Design the seal that keeps radio noise from leaking between the lid and the tub of a metal electronics box.

Both have flat flanges, 15 mm wide, outside their walls. The walls' outer faces, from one datum: x = ±171; front y = -178; rear y = 75 up to x = 40, and y = 132 beyond it. Round stops, 4.2 mm across, hold the flanges 2 mm apart. Those of the front row are fixed in the lid, above 3.4 mm screw holes in the tub's flange, and all others in the tub. They stand at:
- y = -185.5: x = -160 to 160, every 64
- x = ±178.5: y = -171, -91, -37, 17, 71
- x = 178.5: y = 122
- y = 82.5: x = -130, -80, -30, 20
- y = 139.5: x = 55, 105, 155
- (32.5, 112)

The lid comes off for service, and goes back on the same seal. 600 a year.

The seal has to touch both flanges all the way round and conduct between them. Conductive foam does this with little force, so thin flanges don't bow between screws. I take it 3 mm thick. The stops fix the gap at 2 mm, so it is squeezed by a third, whatever the screws' torque, and can spring back when the lid comes off.

It is one closed ring, since every joint would be a possible leak. The strip runs from 1 to 14.5 mm outside the walls, 13.5 mm wide, and ends 0.5 mm inside the flanges' edge. Of the 25 holes, 19 are 4.5 mm, so the ring drops over the tub's 19 stops, which are 4.2 mm. More than 4 mm of foam is left on either side of each of these.

The six front holes are 6 mm, because the lid's stops come down there on a loose strip. Holes of 4.5 mm would leave them only 0.15 mm of play all round, and a stop that lands on foam pinches it and holds the gap open. 6 mm gives 0.9 mm of play, enough to centre the holes by eye over the tub's screw holes, and leaves 3.5 mm of foam toward the wall and 4 mm toward the edge.

A steel-rule die cuts outline, inside and holes in one stroke. The foam from the middle is waste, which I accept for a ring without joints.

The part in CadQuery (millimetres):

```python
"""Lid gasket. Conductive foam, drawn free; the lid squeezes it by a third."""

import cadquery as cq

CLINCH_HOLE = {"M3 standoff": 4.2, "M4 standoff": 7.1, "M4 nut": 5.4, "M5 nut": 6.4}  # holes for self-clinching parts
BOX_X, BOX_FRONT, BOX_REAR = 171, -178, 75
WING_X, WING_REAR = 40, 132
BOX_FLANGE = 15
GASKET_T = 3
FRONT_STOP_HOLE = 6  # wider, since the lid's own stops come down here on a loose strip
FLANGE_HOLE = 7.5  # from the wall
FRONT_LID_SCREWS = [(-160 + 64 * i, BOX_FRONT - FLANGE_HOLE) for i in range(6)]
BRACKET_FRONT = -110
BRACKET_REAR = 90
BRACKET_Y = (BRACKET_FRONT + BRACKET_REAR) / 2
BRACKET_HOLES = (-81, -27, 27, 81)
SIDE_SCREW_X = BOX_X + FLANGE_HOLE
BRACKET_SCREWS = [(s * SIDE_SCREW_X, BRACKET_Y + y) for s in (-1, 1) for y in BRACKET_HOLES]
TOP_LID_SCREWS = [
    (-SIDE_SCREW_X, -171),
    (SIDE_SCREW_X, -171),
    (SIDE_SCREW_X, 122),
    *[(x, BOX_REAR + FLANGE_HOLE) for x in (-130, -80, -30, 20)],
    *[(x, WING_REAR + FLANGE_HOLE) for x in (55, 105, 155)],
]
CORNER_LID_SCREW = (WING_X - FLANGE_HOLE, 112)


def box_plan(grow):
    x, fore = BOX_X + grow, BOX_FRONT - grow
    return (
        cq.Workplane("XY")
        .polyline([
            (-x, fore),
            (x, fore),
            (x, WING_REAR + grow),
            (WING_X - grow, WING_REAR + grow),
            (WING_X - grow, BOX_REAR + grow),
            (-x, BOX_REAR + grow),
        ])
        .close()
        .extrude(GASKET_T)
        .edges("|Z")
        .fillet(2)
    )


TUB_STOPS = TOP_LID_SCREWS + BRACKET_SCREWS + [CORNER_LID_SCREW]

gasket = (
    box_plan(BOX_FLANGE - 0.5)
    .cut(box_plan(1))
    .pushPoints(TUB_STOPS)
    .circle((CLINCH_HOLE["M3 standoff"] + 0.3) / 2)
    .cutBlind(GASKET_T)
    .pushPoints(FRONT_LID_SCREWS)
    .circle(FRONT_STOP_HOLE / 2)
    .cutBlind(GASKET_T)
)

result = gasket
```
